- Carries a mower's battery isolator and charge socket on the frame, so that their leads stay connected when the body is lifted off.
- Datum: middle of the top face of the frame's rear tube, which is 40 mm deep with 3 mm corner radii.
- The body's rear wall stands above the tube, its inner face 38 mm behind the tube's front face. It has a notch 168 mm wide and 68 mm high, measured from the datum. The wall comes down from above and needs 2 mm of air.
- Isolator: M22 thread, centre 50 mm right of the middle and 44 mm up; its body is 56 mm across, in front of the panel.
- Charge socket: M28 thread, 50 mm left and 44 mm up.
- Hand load: 150 N push on plug or key.
- Rain and splashes. 40 a year.

Both fittings need a flat, stiff face just inside the notch, fixed to the tube and free of the body. A plain plate standing on the tube gives that, so I cut it by laser from 2 mm S235 and weld its lower edge.

The plate is 192 mm wide and 80 mm high. It laps the notch by 12 mm at both sides and at the top, which hides the edge and keeps splashes from a straight way in. Its rear face is 2 mm from the wall, and it still stands on the flat of the tube.

A push of 150 N at 44 mm makes 6.6 N m at the foot. It acts 50 mm off the middle, so the whole width doesn't share it: spread at 45° on both sides, it is borne by about 88 mm of the foot. The section of 88 × 2 mm has 58.7 mm³, so the stress is about 112 MPa, under half the 235 MPa at which S235 yields, and no flange is needed.

The holes are 22.3 and 28.3 mm, for the two panel threads. The free upper corners are rounded to 10 mm.

The part in FreeCAD (millimetres):

```python
"""Switch panel. Stands on the rear tube, so that the isolator, the charge socket and their leads stay on the frame when the body is lifted.

Origin on the front face, midway between the two holes: 44 above the datum and 14 behind it. x points to the left, y down and z to the rear.
PANEL_Z (the holes), PANEL_TOP and FENDER_Z (the tube's top face) are heights above the ground.
"""

import FreeCAD as App
import Part
from FreeCAD import Vector

PANEL_Z = 372
ISOLATOR_X = -50
ISOLATOR_HOLE = 22.3
SOCKET_X = 50
SOCKET_HOLE = 28.3
PANEL_X = 96
PANEL_TOP = 408
PANEL_T = 2
FENDER_Z = 328
OPENING_R = 10

panel = Part.makeBox(2 * PANEL_X, PANEL_TOP - FENDER_Z, PANEL_T, Vector(-PANEL_X, PANEL_Z - PANEL_TOP, 0))
top_corners = [
    e for e in panel.Edges
    if abs(e.CenterOfMass.z - PANEL_T / 2) < 1e-6 and e.CenterOfMass.y < 0
]
panel = panel.makeFillet(OPENING_R, top_corners)
for x, d in ((ISOLATOR_X, ISOLATOR_HOLE), (SOCKET_X, SOCKET_HOLE)):
    panel = panel.cut(Part.makeCylinder(d / 2, PANEL_T + 2, Vector(x, 0, -1)))

result = panel
Part.show(result)
```
